Boxes of up to 5 kg hang under the belly of an unmanned aircraft. Each of their four corners needs a fixing point that passes the load into the frame.
- The datum is the face that the box is tightened against. It must stand at least 1 mm proud of the outer skin. The belly curves: midway between the left and right points it hangs 13 to 18 mm lower than their faces, and the front pair lies 39 mm lower than the rear pair. So a box needs feet of its own, no wider than 10 mm, that reach the four faces.
- The skin is 1.8 mm thick, with an opening 12.4 mm square round the fixing, its corners rounded to 3.5 mm.
- Inside, a 3 mm ASA bulkhead stands upright beside the opening. Its edge follows the sloping skin, so across 10 mm of width it starts 3 to 7 mm above the datum at the front points and 6 to 11 mm at the rear ones. The part may use its face up to 40 mm above the datum.
- The box comes with M5 screws, which need at least 10 mm of thread.
- Load: 5 kg at 3.8 g is 186 N. An uneven box may put half of that, 93 N, on one point.
- Boxes are changed often, outdoors.
- 240 a year.

Screws that are changed often need a metal thread, so I use aluminium. A 10 mm square bar passes the opening with 1.2 mm to spare on each side, though only 0.25 mm at the rounded corners, and gives a flat face to lie on the bulkhead. It only has to be sawn to 32 mm, drilled, tapped and fitted with a wire insert.

The M5 thread is a stainless wire insert M5 × 12.5 in the foot. Its hole is drilled 5.2 mm wide and 17 mm deep, and tapped 14 mm deep with the insert's own tap. A cross hole, tapped M4, sits 26 mm up and takes a screw through the bulkhead. That leaves 7 mm of solid metal between the two holes, so their screws can't meet.

An M5 thread cut in bare aluminium would wear and corrode when boxes are changed often outdoors, and a bonded bar is hard to replace. The insert takes that wear, and a worn one can be wound out and renewed. The tapped hole round it is 6 mm across, which leaves walls of 2 mm in the bar. The insert's tang is broken off and taken out, so that it can't stop a long screw.

I also bond the bar to the bulkhead. At the rear points, where the bulkhead starts highest, about 10 × 24 mm of glue, less a 4.5 mm screw hole, carries 93 N at 0.41 MPa, so the screw mainly clamps the joint while it cures and guards against peeling.

The part in build123d (millimetres):

```python
"""Payload lug. Screwed and bonded to a bulkhead; a payload is screwed to its foot at z = 0."""

from build123d import *

PAYLOAD_LUG = (10, 32)
PAYLOAD_SCREW_Z = 26
PAYLOAD_THREAD = 14  # tapped for a stainless wire insert M5 x 12.5


def boss(d, start, end, mode=Mode.ADD):
    way = Vector(end) - Vector(start)
    add(Solid.make_cylinder(d / 2, way.length, Plane(start, z_dir=way)), mode=mode)


def bore(d, start, end):
    boss(d, start, end, Mode.SUBTRACT)


bar, length = PAYLOAD_LUG
with BuildPart() as lug:
    Box(bar, bar, length, align=(Align.CENTER, Align.CENTER, Align.MIN))
    bore(6.04, (0, 0, 0), (0, 0, PAYLOAD_THREAD))  # the outside of the insert's thread
    bore(5.2, (0, 0, 0), (0, 0, PAYLOAD_THREAD + 3))
    bore(4, (0, -bar, PAYLOAD_SCREW_Z), (0, bar, PAYLOAD_SCREW_Z))

result = lug.part
```
